- It lifts water through a short upright duct in a pool robot: about 470 l/min at 0.18 bar.
- Speed 2,700 rpm, clockwise seen from above.
- Datum: the shoulder of the pump's shaft. Above it the shaft is 6 across with one flat, 5 mm across the flat, and 24 long; its upper end is threaded M6 for a lock nut 7 high.
- The duct's bore is 92.2 at the datum and widens by 0.6 degrees a side upward.
- Torque 0.8 N m, 0.9 at peak.
- Chlorinated, filtered water, with a little fine sand.
- 500 a year.

Twisted blades are costly to cut and simple to mould, so even 500 a year justify a tool. Glass-filled polypropylene is stiff and does not mind chlorine.

The diameter is 90, which leaves just over 1 mm to the duct. Three blades each sweep 84 degrees and rise 13 mm. Together they cover 252 degrees and never overlap from above, so two mould halves can open straight, without slides. The hub has to suit them too. If it narrowed upward by 0.6 degrees a side all round, the lower half, which draws downward, would catch below the blades by up to 0.14 mm. So along each blade the hub is widest at the blade, and narrows from there by 0.6 degrees a side both upward and downward. Between the blades the upper half forms it: there it is 27.6 across at the foot and narrows upward.

The pressure on the swept ring is 0.018 MPa × 5,700 mm², about 103 N, or 34 N a blade. At some 18 mm from the root that gives roughly 30 MPa in a blade 2.8 mm thick along the axis. A sharp corner between blade and hub would about double the stress there, to some 60 MPa. The plastic breaks at about 80 MPa in a short test, and at less after years of load. So each blade has a radius of 1.5 mm along the hub, above and below. At about half the blade's thickness, it leaves some 1.2 times the 30 MPa, or 36 MPa. Where a blade comes near the hub's top or foot, the radius ends at that face.

The hub is 28 across at the blades and 16 high, which leaves 8 mm of shaft for the nut. It is cored from below to even walls, with six ribs to the bore. The bore has the shaft's flat, so the torque does not depend on the nut's friction.

CAD program (build123d, mm):

```python
"""Impeller. It lifts the water when it turns clockwise, seen from above."""

import math
from build123d import *

DRAFT = 1
PUMP_TIP_D = 6
PUMP_FLAT = 5
IMPELLER_HUB = 16
IMPELLER_D, IMPELLER_HUB_D, BLADES, BLADE_SWEEP, BLADE_RISE, BLADE_T = 90, 28, 3, 84, 13, 3
SIDES = (-1, 1)


def tan(degrees):
    return math.tan(math.radians(degrees))


def polar(r, degrees):
    return r * math.cos(math.radians(degrees)), r * math.sin(math.radians(degrees))


def outline(points, inset=0):
    """A sketch through the points, drawn in by inset; a point's third value rounds that corner."""
    area = sum(a[0] * b[1] - b[0] * a[1] for a, b in zip(points, points[1:] + points[:1]))
    with BuildSketch() as sketch:
        Polygon(*[point[:2] for point in (points if area > 0 else points[::-1])], align=None)
        for x, y, r in (point for point in points if len(point) > 2):
            fillet(sketch.vertices().sort_by_distance((x, y, 0))[0], r)
        if inset:
            offset(amount=-inset, kind=Kind.INTERSECTION)
    return sketch.sketch


def prism(points, half, inset=0, plane=Plane.XZ):
    """An outline extruded to both sides of a plane."""
    with BuildPart() as part:
        extrude(plane * outline(points, inset), amount=half, both=True)
    return part.part


def peg(d, z0, z1, draft=DRAFT):
    """A round boss or core pin that is d across at z0 and grows by the draft toward z1."""
    return turned([(0, z0), (d / 2, z0), (d / 2 + abs(z1 - z0) * tan(draft), z1), (0, z1)])


def turned(section):
    """A section of (radius, z) revolved about z."""
    with BuildPart() as part:
        revolve(Plane.XZ * outline(section), Axis.Z)
    return part.part


def spokes(count, r0, r1, z0, z1, t=1.6):
    """Ribs that are t thick at z0 and thicker toward z1."""
    g = abs(z1 - z0) * tan(0.6)
    spoke = Pos((r0 + r1) / 2) * prism([(-t / 2, z0), (t / 2, z0), (t / 2 + g, z1), (-t / 2 - g, z1)], (r1 - r0) / 2, plane=Plane.YZ)
    return [Rot(0, 0, k * 360 / count) * spoke for k in range(count)]


def flatted(d, flats, play=0):
    """A round section with a flat at each of these x."""
    with BuildSketch() as sketch:
        Circle(d / 2 + play)
        with Locations(*[(x + math.copysign(d / 2 + play, x), 0) for x in flats]):
            Rectangle(d, 2 * d, mode=Mode.SUBTRACT)
    return sketch.sketch


def flatted_bore(d, flats, long):
    """A moulded hole for a shaft with flats: it fits at its waist, where two core pins meet."""
    with BuildPart() as part:
        for way in SIDES:
            extrude(Plane.XY.offset(long / 2) * flatted(d, flats, 0.02), amount=way * long / 2, taper=-0.6)
    return part.part


BLADE_ROOT, BLADE_FILLET = IMPELLER_HUB_D / 2 - 1.2, 1.5


def blade():
    """A blade with the hub's outside above and below it, which narrows away from it both ways, as the mould halves draw."""
    r, tip, high = IMPELLER_HUB_D / 2, IMPELLER_D / 2, IMPELLER_HUB + 1
    narrow = r - high * tan(0.6)
    section = [(BLADE_ROOT, -high), (narrow, -high), (r, 0.1, BLADE_FILLET), (tip, 0.1), (tip, BLADE_T - 0.1), (r, BLADE_T - 0.1, BLADE_FILLET), (narrow, BLADE_T + high), (BLADE_ROOT, BLADE_T + high)]
    steps = [k * BLADE_SWEEP / 12 for k in range(13)]
    with BuildPart() as part:
        loft([Location((0, 0, BLADE_RISE * a / BLADE_SWEEP), (0, 0, a)) * (Plane.XZ * outline(section)) for a in steps])
        add(peg(IMPELLER_D + 2, 0, IMPELLER_HUB, 0), mode=Mode.INTERSECT)  # ends level with the hub
    return part.part


def impeller_pocket():
    """The hub is cored out from below."""
    r = IMPELLER_HUB_D / 2 - 2.4
    return turned([(5.5, 0), (r, 0), (r - 0.3, IMPELLER_HUB - 2.6), (5.7, IMPELLER_HUB - 2.6)])


with BuildPart() as part:
    add(peg(IMPELLER_HUB_D - 0.4, 0, IMPELLER_HUB, -0.6))  # shows between the blades
    add(impeller_pocket(), mode=Mode.SUBTRACT)
    add(spokes(6, 5, IMPELLER_HUB_D / 2 - 2, 1.5, IMPELLER_HUB - 2, 1.2))
    with PolarLocations(0, BLADES):
        add(blade())
    add(flatted_bore(PUMP_TIP_D, [PUMP_FLAT - PUMP_TIP_D / 2], IMPELLER_HUB), mode=Mode.SUBTRACT)

result = part.part
```
